Under each rotor motor of a spraying drone, a cover keeps crops, spray and knocks off the motor's mounting. Take the arm tube's axis as datum, with x outward along the tube, z up and the motor at x 0. The 50 mm tube enters from the inner side and carries a clamp, centred at x 0, that is 56 mm long, 80 mm wide and 55 mm high. The motor's foot is a 104 mm disc with its underside at z 29, and it offers M3 threads at y ±66.7, z 25, facing outward. The spinning can, 115 mm across, starts at z 36. A speed controller ends at x -98. On some arms a spray-lance bracket is bolted under the clamp: its plate is 72 × 78 mm, its bolt heads reach down to z -39.5, and its stem, 35 × 31 mm, passes down at x 14. On others a lamp, 86 × 46 mm, hangs below on screws at x -30 and 40. One design must serve all four arms: 120,000 a year.

This is a light shell with no structural load, so it is moulded in UV-stabilised PC-ABS with 2 mm walls. PC-ABS stands knocks and keeps flat facets true.

- **Form:** a faceted tub, open at the top and closed by a floor at z -42. Its walls lean outward toward the top, so it leaves the mould upward. The rim stops at z 36, where the spinning can begins.
- **Tube side:** a notch with a round bottom lets the tube in, and the inner wall ends 10 mm short of the controller.
- **Fixing:** only two screws hold it, on one line across the motor, so it could rock. A rib inside the outer end reaches to 0.2 mm under the motor's foot and, with the notch, prevents that. Two slide pins form the screw holes.
- **One mould:** a 46 × 40 mm opening passes either the lance bracket or the lamp's lead, and every guard has the lamp's holes.
- **Drain:** two 5 mm holes in the floor, at x 0, y ±32, let rain and spray out beside the lamp. Without them, where the lamp covers the opening, water could stand nearly 15 mm deep, up to the notch, and wet the clamp.

CAD program (FreeCAD, mm):

```python
"""Motor guard."""

import math

import FreeCAD as App
import Part
from FreeCAD import Vector

FOOT_Z = 29
GUARD_WALL, GUARD_TOP, GUARD_FLOOR, GUARD_Y, GUARD_SCREW_Z = 2, 36, -42, 69, 25
LAMP_SCREW_X = (-30, 40)
GUARD = [(72, 0, 20, 180, -4), (72, -30, 20, 135, -3), (0, -GUARD_Y, GUARD_SCREW_Z, 90, -2), (0, -GUARD_Y, 17, 90, -24), (72, -30, 14, 132, -17),
         (-88, 0, GUARD_TOP, 0, -28), (-88, -38, 30, 60, -3), (0, 0, GUARD_FLOOR, 0, -90), (0, 0, 60, 0, 90)]
LANCE_AT = (14, 0, -101)


def sin(angle):
    return math.sin(math.radians(angle))


def cos(angle):
    return math.cos(math.radians(angle))


def tan(angle):
    return math.tan(math.radians(angle))


def faceted(facets, r, inset=0):
    """The convex body inside its facets, with edges rounded to r; with an inset, the same body so much smaller all round."""
    solid = Part.makeBox(400, 400, 400, Vector(-200, -200, -200))
    for x, y, z, turn, rise in facets:
        for side in (1, -1) if abs(sin(turn) * cos(rise)) > 1e-6 else (1,):
            normal = Vector(-cos(turn) * cos(rise), -side * sin(turn) * cos(rise), sin(rise))
            outside = Part.makeCylinder(1000, 1000, Vector(x, side * y, z) - normal * r, normal)
            solid = solid.cut(outside).Solids[0]
    return Part.makeSolid(solid.makeOffsetShape(r - inset, 1e-4))


EAR_Y = GUARD_Y - GUARD_WALL - 0.3


def guard_body(inset=0):
    return faceted(GUARD, 6, inset)


def guard_notch():
    """Lets the tube in."""
    corners = [(-28.5, 50), (-26.5, -25.3), (26.5, -25.3), (28.5, 50), (-28.5, 50)]
    profile = Part.Face(Part.makePolygon([Vector(-100, y, z) for y, z in corners]))
    notch = profile.extrude(Vector(60, 0, 0))
    lower = [e for e in notch.Edges if abs(e.CenterOfMass.x + 70) < 1e-3 and e.CenterOfMass.z < 0]
    return notch.makeFillet(26, lower)


def guard_rib():
    """An upright rib with 0.5 degrees of draft on its sides and ends."""
    top = FOOT_Z - 0.2
    draft = (top - GUARD_FLOOR) * tan(0.5)
    rib = Part.makeWedge(49, GUARD_FLOOR, -1.2, -1.2 + draft, 49 + draft,
                         80, top, 1.2, 1.2 - draft, 80 - draft)
    rib.rotate(Vector(0, 0, 0), Vector(1, 0, 0), 90)  # the wedge rises along y
    return rib


guard = guard_body().cut(guard_body(GUARD_WALL))
guard = guard.fuse(guard_rib().common(guard_body(GUARD_WALL / 2))).removeSplitter()  # this rib and the notch keep it from rocking on its screws
guard = guard.cut(Part.makeBox(400, 400, 100, Vector(-200, -200, GUARD_TOP)))

opening = Part.makeBox(46, 40, GUARD_WALL, Vector(LANCE_AT[0] - 23, -20, GUARD_FLOOR))  # lance fork or lamp lead
uprights = [e for e in opening.Edges if e.BoundBox.ZLength > GUARD_WALL / 2]
cuts = [guard_notch(), opening.makeFillet(5, uprights)]
for x in LAMP_SCREW_X:
    cuts.append(Part.makeCylinder(3.4 / 2, GUARD_WALL, Vector(x, 0, GUARD_FLOOR)))
for y in (-32, 32):
    cuts.append(Part.makeCylinder(5 / 2, GUARD_WALL, Vector(0, y, GUARD_FLOOR)))  # drains, clear of the lamp
for side in (-1, 1):
    start, inward = Vector(0, side * (GUARD_Y + 1), GUARD_SCREW_Z), Vector(0, -side, 0)
    cuts.append(Part.makeCylinder(3.4 / 2, GUARD_Y + 1 - (EAR_Y - 1), start, inward))
    cuts.append(Part.makeCylinder(6.5 / 2, 1.4, start, inward))
for tool in cuts:
    guard = guard.cut(tool)

result = guard.removeSplitter()
Part.show(result)
```
